A friction brake holds the tilt of a long hand-guided arm. On each side of the arm's 20 mm thick tongue, a plate presses a lining ring against it: 70 mm outside, 54 inside, 1.5 thick. This is that plate.

From the tilt axis, y up: a 12 mm shaft at the centre, and a fixed 10 mm pin at y = -19. The plate slides on both. The pin stops it turning under 95 N m. A 22 mm round shoulder pushes on its back with 7.7 kN.

Behind the lining there are 6.5 mm to the head's cheek. The slot's floor is at y = -40. The head is a ball of 53 mm radius centred at y = -8, and nothing may stand out of it. Two per arm, 200 a year, used in rain.

The push comes in near the centre and leaves through a ring at 31 mm radius, so the plate bends like a dish. At 6 mm thick, a solid disc would see about 240 MPa. The holes can raise that toward twice as much beside them. 6061-T6 yields at 276 MPa, so the plate is 7075-T6, which yields at about 500. The 0.5 mm left behind it lets it slide free.

It is flat, so it is laser cut. Only the two holes need accuracy, and they are reamed to 12.03 and 10.03 mm. These fits leave a few hundredths of a millimetre for the 19 mm between them, closer than a laser holds, so the laser leaves the holes out and both are drilled and reamed in one clamping. At the pin, 95 N m / 19 mm = 5 kN bears on 10 x 6 mm, or 83 MPa.

The outline is a 47 mm radius about the ball's own centre, which fills the slot without standing out. A flat at y = -39 clears the floor by 1 mm.

The part in build123d (millimetres):

```python
"""Pressure plate. Carries a lining. It slides on shaft and stop pin, so that none of the 7.7 kN push goes into the head's cheeks, and its rim fills out the head's ball."""

import math
from build123d import *

SLIP = 0.03  # on a seat that a dowel slides in
BULB_R = 53
BULB_DROP = 8
TILT_SHAFT = 12
STOP_R = 19
STOP_PIN = 10
FORK_FLOOR = -40
PRESSURE_R = 47
PRESSURE_T = 6
ADD, CUT = Mode.ADD, Mode.SUBTRACT
TOP = Plane.XY
MIDDLE = ((0, 0),)


def rod(d, z0, z1, at=MIDDLE, plane=TOP, mode=ADD):
    with Locations(*[plane.location * Pos(x, y, (z0 + z1) / 2) for x, y in at]):
        Cylinder(d / 2, abs(z1 - z0), mode=mode)


def cone(d0, z0, d1, z1, at=MIDDLE, plane=TOP, mode=ADD):
    with Locations(*[plane.location * Pos(x, y, (z0 + z1) / 2) for x, y in at]):
        Cone(*((d0 / 2, d1 / 2) if z0 < z1 else (d1 / 2, d0 / 2)), abs(z1 - z0), mode=mode)


def block(x0, x1, y0, y1, z0, z1, mode=ADD):
    with Locations(((x0 + x1) / 2, (y0 + y1) / 2, (z0 + z1) / 2)):
        Box(abs(x1 - x0), abs(y1 - y0), abs(z1 - z0), mode=mode)


def hole(d, mouth, floor, at=MIDDLE, plane=TOP, lead=0):
    """A hole from its mouth to its floor, with a lead-in or countersink of that depth."""
    rod(d, mouth, floor, at, plane, CUT)
    if lead:
        cone(d + 2 * lead, mouth, d, mouth + math.copysign(lead, floor - mouth), at, plane, CUT)


with BuildPart() as plate:
    rod(2 * PRESSURE_R, 0, PRESSURE_T, [(0, -BULB_DROP)])
    block(-BULB_R, BULB_R, FORK_FLOOR + 1, -2 * BULB_R, 0, PRESSURE_T, CUT)
    hole(TILT_SHAFT + SLIP, 0, PRESSURE_T)
    hole(STOP_PIN + SLIP, 0, PRESSURE_T, [(0, -STOP_R)])

result = plate.part
```
